We need a cover for the open side of a robot's upper arm, where cable leads cross the elbow. Take the elbow axis as datum, x to the rear, y out of this side and z up the arm, in mm. The arm's flat land follows a radius of 65 about (0, 0) and 55 about (22, −158). A straight joins them at the rear, and a hollow of radius 60 about (−104, −71), run on by its tangents, in front. Eight M4 threads, 8 deep, lie at (−54.9, 25.4), (−41.9, −53.7), (−32.8, −124.3), (−7, −199.4), (51, −199.4), (70.1, −124), (64.8, −53.9) and (38, 47). A 1 mm rubber gasket, 9.7 wide, goes between and is pressed to 0.8. Leads come within 2 mm of the land, so nothing may hang below it. The cover also carries two M5 threads, open to the outside at (12, −68) and (41, −68). The hall is dusty with splashes. People knock against this side. 300 a year, with no money for dies.

The cover has to press a gasket evenly round a long curved rim and take knocks. Sand casting in A356 suits 300 a year without a die, and only the land needs facing. The rim is just over 12 mm wide, to cover the gasket and to keep the hollow away from the screws. Inside it the casting is hollowed to a 4 mm roof, which saves weight and keeps everything above the land.

The cover stands 13.2 mm high. Its sides slope inward and the edges are rounded by 5 and 10 mm, so the casting itself has no sharp corner to catch a sleeve. The eight screws sit in 10 mm notches cut into the slope, with 2.7 mm of metal under each head. That keeps the heads well below the cover's top and lets short screws reach the threads. The screws must be M4 x 10 with button heads, 2.2 mm high: a cap head, 4 mm high, would stand about 1.7 mm out of the slope and catch a sleeve. The milled edges of notches and counterbores are drawn sharp and must be broken by 0.3 mm. The rim leaves 3 mm of metal between each notch and the hollow. One 2 mm narrower would still cover the gasket, but would leave only 1.1 mm there, and a core that lies 1 mm off would all but open it to splashes. Two threaded M5 holes with counterbores pass through the roof, each in its own boss and closed by a screw with thread locker, which seals the thread.

The part in CadQuery (millimetres):

```python
"""Far elbow cover. The elbow axis lies at x = 0, z = 440; y = 0 is the cover's land, and y points out of the arm."""

import math
import cadquery as cq

UPPER_ARM = 440
STOCK = 2.5  # on machined faces of castings
GASKET_GAP = 0.8
CLEARANCE = {3: 3.4, 4: 4.5, 5: 5.5, 6: 6.6, 8: 9, 10: 11, 12: 13.5}


def polar(r, degrees, centre=(0, 0)):
    return centre[0] + r * math.cos(math.radians(degrees)), centre[1] + r * math.sin(math.radians(degrees))


def arcs(circles, inset=0):
    """A taut line round circles (u, v, r), counter-clockwise; a negative r is a hollow. Gives each arc's centre, radius and angles."""
    ways = []
    for (u, v, r), (nu, nv, nr) in zip(circles, circles[1:] + circles[:1]):
        ways.append(math.degrees(math.atan2(nv - v, nu - u) - math.acos((r - nr) / math.hypot(nu - u, nv - v))))
    turns = [(b - a) % 360 if c[2] > 0 else -((a - b) % 360) for a, b, c in zip(ways[-1:] + ways, ways, circles)]
    return [((u, v), r - inset, a, a + turn) for (u, v, r), a, turn in zip(circles, ways[-1:] + ways, turns)]


def outline(circles, inset, y):
    """That line as a wire on the plane at y."""
    corners = [[polar(r, a + (b - a) * t, centre) for t in (0, 0.5, 1)] for centre, r, a, b in arcs(circles, inset)]
    line = side(y).moveTo(*corners[0][0])
    for corner, following in zip(corners, corners[1:] + corners[:1]):
        line = line.threePointArc(corner[1], corner[2]).lineTo(*following[0])
    return line.close().val()


def on_rim(circles, inset, spots):
    """The points of an outline's inset line that lie nearest to the spots."""
    bends = arcs(circles, inset)
    points = []
    for u, v in spots:
        near = []
        for (centre, r, a, b), (next_centre, next_r, next_a, _) in zip(bends, bends[1:] + bends[:1]):
            # on the arc
            way = math.degrees(math.atan2(v - centre[1], u - centre[0])) + (0 if r > 0 else 180)
            if (math.copysign(1, r) * (way - a)) % 360 <= abs(b - a):
                near.append(polar(r, way, centre))
            # on the straight that follows it
            (pu, pv), (qu, qv) = polar(r, b, centre), polar(next_r, next_a, next_centre)
            t = ((u - pu) * (qu - pu) + (v - pv) * (qv - pv)) / ((qu - pu) ** 2 + (qv - pv) ** 2)
            t = min(max(t, 0), 1)
            near.append((pu + t * (qu - pu), pv + t * (qv - pv)))
        pu, pv = min(near, key=lambda p: math.hypot(p[0] - u, p[1] - v))
        points.append((round(pu, 1), round(pv, 1)))
    return points


def side(y):
    """The plane at y, with x and z as its coordinates."""
    return cq.Workplane("XZ", origin=(0, y, 0))


ELBOW = (0, UPPER_ARM)
PRONG_R, PRONG_SEAM, ELBOW_COVER_TOP = 65, 103, 117
PRONG_FOOT = (22, 282, 55)
ELBOW_COVER = [(*ELBOW, PRONG_R), (-104, 369, -60), PRONG_FOOT]
ELBOW_COVER_SCREWS = on_rim(ELBOW_COVER, 4.5, [(-54, 465), (-43, 386), (-30, 316), (-6, 242), (50, 242), (70, 316), (64, 386), (38, 487)])
ELBOW_COVER_PLUGS = [(12, 372), (41, 372)]
COVER_WALL, COVER_RIM = 4, 12  # the rim leaves 3 between the screws' notches and the hollow, as the core may shift


def dome(circles, levels, radii):
    """A cover's body: a slab whose edges at the levels above its land are rounded."""
    solid = cq.Workplane(obj=cq.Solid.makeLoft([outline(circles, inset, y) for y, inset in levels], True))
    for (y, _), radius in zip(levels[1:], radii):
        solid = solid.edges().filter(lambda e: abs(e.Center().y - y) < 0.01).fillet(radius)
    return solid


ELBOW_COVER_H = ELBOW_COVER_TOP - PRONG_SEAM - GASKET_GAP
UNDER_LAND = -STOCK - 8  # where the print of a cover's core ends


def counterbored(part, spots, d, sink, seat):
    """Drills a part along y at the spots, with counterbores from the seat outwards."""
    part = part.cut(side(0).pushPoints(spots).circle(d / 2).extrude(-(ELBOW_COVER_H + 1)))
    return part.cut(side(seat).pushPoints(spots).circle(sink / 2).extrude(-(ELBOW_COVER_H + 1)))


# The skin as cast, and the core
skin = dome(ELBOW_COVER, [(-STOCK, -0.3), (4.5, 0.5), (ELBOW_COVER_H, 19)], (5, 10))
core = dome(ELBOW_COVER, [(UNDER_LAND, COVER_RIM), (3.5, COVER_RIM + 0.5), (ELBOW_COVER_H - COVER_WALL, 21)], (3, 6))
for x, z in ELBOW_COVER_PLUGS:
    boss = cq.Solid.makeCone(7.5, 8, 10, cq.Vector(x, ELBOW_COVER_H - 10, z), cq.Vector(0, 1, 0))
    core = core.cut(cq.Workplane(obj=boss))

cover = skin.cut(core)
cover = cover.cut(side(0).center(0, 370).rect(400, 400).extrude(20))  # the land is machined
cover = counterbored(cover, ELBOW_COVER_SCREWS, CLEARANCE[4], 10, 2.7)
cover = counterbored(cover, ELBOW_COVER_PLUGS, 5, 11, ELBOW_COVER_H - 2.6)

result = cover
```
